A crossed roller bearing, 80 × 120 × 16, carries the output of a robot joint. Its outer ring sits in a cast housing of 150 mm outside diameter and stands 0.2 mm proud of the housing's end face. Something has to hold it there, and to carry the joint's outer shaft seal as well.

Measured from the housing's end face:
- The next link turns past at 7.7 mm.
- The housing has twelve M4 threads on a 136 mm circle.
- The seal is 90 × 110 × 6 and runs on a 90 mm shaft.
- A rubber band, 7 mm wide and made for a 146 mm seat, is stretched over the outside to keep dust off the joint line.

The arm can tilt the bearing with 395 N m. Dust and splashes reach the outside. A hundred are needed each year.

One ring does three jobs: clamp, seal housing and seat for the band. It is turned from 6061-T6, 110 mm inside, 146 mm outside and 7 mm thick.

The bore takes the seal with a press fit, from a chamfered mouth. Being 10 mm smaller than the bearing, it leaves a 5 mm wide face that presses on the outer ring. Because the bearing stands 0.2 mm proud, the ring bears there first and the screws' force goes into the bearing.

The same 0.2 mm parts the ring from the housing, and the band, only as wide as the ring, does not cover that gap. Without a seal, nothing but bare metal on the bearing's face would keep splashes out there. So a 1 mm bead of silicone sealant goes round the housing's end face, midway between the bearing and the screws, and the ring is screwed down while it is wet. Squeezed to 0.2 mm, the bead spreads to about 4 mm of the 5.75 mm between the bearing and the screw holes. The silicone is a neutral-cure one, because the acid from the common kind would rust the bearing.

With 395 N m of tilt, the worst screw sees 4 × 395 / (12 × 0.136) = 1.0 kN, which is modest for an M4.

The next link passes 0.5 mm away, so the heads must vanish. Counterbores of 7.4 mm, 4.2 mm deep, sink them 0.2 mm and leave 2.8 mm of metal underneath. Toward the outside 1.3 mm of wall remains, enough to seat a rubber band.

The model, in CadQuery:

```python
"""Shoulder bearing ring. z = 0 is its outer face, toward the next link; z runs toward the housing, whose end face lies at z = 7.2."""

import cadquery as cq

CLEAR = {2.5: 2.9, 3: 3.4, 4: 4.5, 5: 5.5, 6: 6.6, 8: 9}
CAP_HEAD = {2.5: 4.5, 3: 5.5, 4: 7, 5: 8.5, 6: 10, 8: 13}
LEAD = 0.5  # lead-in chamfer

ring_t, ring_m, ring_n, ring_pcd = 7, 4, 12, 136
seal_od = 110
band_d = 146


def bearing_ring():
    """It is screwed down on a wet bead of neutral-cure silicone, inside the screw circle, which seals the gap that NIP leaves at the housing."""
    return (
        cq.Workplane("XY")
        .circle(band_d / 2)
        .circle(seal_od / 2)
        .extrude(ring_t)
        .faces("<Z")
        .edges(cq.selectors.RadiusNthSelector(0))
        .chamfer(LEAD)
        .faces("<Z")
        .workplane(origin=(0, 0, 0))
        .polarArray(ring_pcd / 2, 0, 360, ring_n)
        .cboreHole(CLEAR[ring_m], CAP_HEAD[ring_m] + 0.4, ring_m + 0.2)
    )


result = bearing_ring()
```
